Four little rollers keep a toy robot from tipping forward or back. They touch the floor only when it rocks, and should then roll quietly over tile joints 1.5 mm high.

Each turns on a fixed steel pin, 2 mm thick, whose axis is 5.2 mm above the floor while the robot stands level. At that moment the roller must clear the floor by 1.2 mm. It runs in a slot 3.4 mm wide and 8.7 mm long, between plastic side faces that it may touch.

The load is 3.2 N at most, at up to 0.23 m/s. Nobody will oil it, and there will be dust and carpet fibres. Yearly need: 800,000.

An axis at 5.2 mm and a clearance of 1.2 fix the radius at 4 mm, so the roller is 8 mm across. It is 3 mm wide, which leaves 0.4 of side play in the slot.

It runs dry on steel, and acetal does that without a bush. The pressure is only 3.2 / (2 × 3) = 0.5 MPa. The bore is 2.16, loose enough to keep turning with some dust in it.

The rim is rounded by 1.2 on both sides, so it rides over a joint that it meets at an angle and doesn't dig into carpet.

The side faces may rub on the slot, and a stub left by the moulding gate would scrape there. The gate therefore lies in a pit, 0.5 mm deep and 1.8 wide, beside the bore. The mould parts at the middle of the rim, away from the gate, so it needs three plates: the runner lies behind the cavity plate and feeds the pit through a pin gate.

The model, in OpenSCAD:

```openscad
// Roller. Its axis is z, and the origin lies on it at the middle of the width, not on the floor.

$fn = 96;
eps = 0.01;

// on a face that runs or slides, the gate lies in a pit or on a flat
GATE_SINK = 0.5;
GATE_PIT_D = 1.8;
GATE_PIT_WALL = 0.5;
GATE_PIT_DRAFT = 10;
RUN = 0.08;
ROLLER_D = 8;
ROLLER_W = 3;
ROLLER_ROUND = 1.2;
ROLLER_PIN_D = 2;

function gate_place(bore_d) = [(bore_d + GATE_PIT_D) / 2 + GATE_PIT_WALL, 0];

// Beside the bore of a gear or roller: keeps the stub of the gate below its thrust face.
module gate_pit(bore_d, face = 0) {
    slope = tan(GATE_PIT_DRAFT);
    translate([each gate_place(bore_d), face - eps])
        cylinder(
            h = GATE_SINK + eps,
            r1 = GATE_PIT_D / 2 + eps * slope,
            r2 = GATE_PIT_D / 2 - GATE_SINK * slope
        );
}

module roller_profile() {
    bore_r = ROLLER_PIN_D / 2 + RUN;
    round_x = ROLLER_D / 2 - ROLLER_ROUND;
    round_y = ROLLER_W / 2 - ROLLER_ROUND;
    hull() {
        translate([bore_r, -ROLLER_W / 2])
            square([round_x - bore_r, ROLLER_W]);
        for (y = [-round_y, round_y])
            translate([round_x, y])
                circle(r = ROLLER_ROUND);
    }
}

module roller() {
    difference() {
        rotate_extrude()
            roller_profile();
        gate_pit(ROLLER_PIN_D, -ROLLER_W / 2);
    }
}

roller();
```
